At the motor end of a drone's arm, a slit clamp with a 55.1 mm bore squeezes the last 80 mm of a carbon tube, 55 mm outside and 51 mm inside, and an M5 bolt crosses tube and clamp 42 mm from the tube's end. The tube wall must be neither crushed by the clamp nor torn by the bolt, while the rotor lifts up to 510 N at 70 mm beyond the tube's end. Two 8 mm leads and one 4 mm lead run out through the tube past the bolt, and the clamp is slid on over the end last. 360 a year, outdoors.

A 2 mm carbon wall needs something solid behind it where it is clamped and bolted. I line it with a turned 6061 sleeve, bonded in along the full 80 mm that the clamp covers.

The sleeve is 50.7 mm outside, which leaves 0.15 mm for glue. Bare, and with its rim hard against the carbon's cut end, it won't do outdoors: the steel bolt joins the two, so in the wet the aluminium corrodes and the glue lets go. So the sleeve is anodised once its bolt hole is drilled, about 0.01 mm thick and left unsealed so that the glue holds, and its rim stands 0.15 mm off the cut end, with glue between. Its bore is 46 mm, so the wall is 2.35 mm and shares the bolt's bearing load with the carbon. Above and below the 5.2 mm bolt hole, about 20 mm of bore stays free, enough for the leads.

A 1.85 mm rim covers the tube's cut end. It is 54.6 mm across, less than the tube, so the clamp slides over it. A greased pin through the bolt holes of tube and sleeve sets the depth, and so the gap under the rim, until the glue is hard. It must fit the holes closely: a 5 mm pin would let the sleeve shift by 0.2 mm, and the rim could touch the carbon. A 1 mm chamfer leads the sleeve in, and the bore's edges are broken for the leads' sake.

CAD program (CadQuery, mm):

```python
"""Tube liner. z runs outward along the tube; the origin is on the rotor's axis, 70 mm beyond the tube's end, which is at z = -70."""

import cadquery as cq

LEAD = 0.5  # lead-in chamfers
BOLT_HOLE = 5.2  # cross bolts through tubes
GLUE_GAP = 0.15  # round the sleeve, and between its rim and the tube's cut end
TUBE_D, TUBE_WALL = 55, 2
MOUNT_FROM = -150
MOUNT_TO = -68
CROSS_BOLT_X = -112
LINER_BORE, LINER_RIM = 46, 2  # the rim with the glue under it

TUBE_BORE = TUBE_D - 2 * TUBE_WALL
SPIGOT_D = TUBE_BORE - 2 * GLUE_GAP

# 6061, anodised about 0.01 mm after drilling and left unsealed for the glue
liner = (
    cq.Workplane("XY", origin=(0, 0, MOUNT_FROM))
    .circle(SPIGOT_D / 2)
    .extrude(MOUNT_TO - MOUNT_FROM)
    .faces("<Z")
    .chamfer(1)
    # rim
    .faces(">Z")
    .workplane()
    .circle((TUBE_D - 0.4) / 2)
    .extrude(-(LINER_RIM - GLUE_GAP))
    .faces(">Z")
    .chamfer(LEAD)
    # bore, with a lead-in at both ends
    .faces(">Z")
    .workplane()
    .hole(LINER_BORE)
    .faces("<Z or >Z")
    .edges(cq.selectors.RadiusNthSelector(0))
    .chamfer(LEAD)
)

cross_bolt = (
    cq.Workplane("YZ", origin=(0, 0, CROSS_BOLT_X))
    .circle(BOLT_HOLE / 2)
    .extrude(TUBE_D / 2, both=True)
)

result = liner.cut(cross_bolt)
```
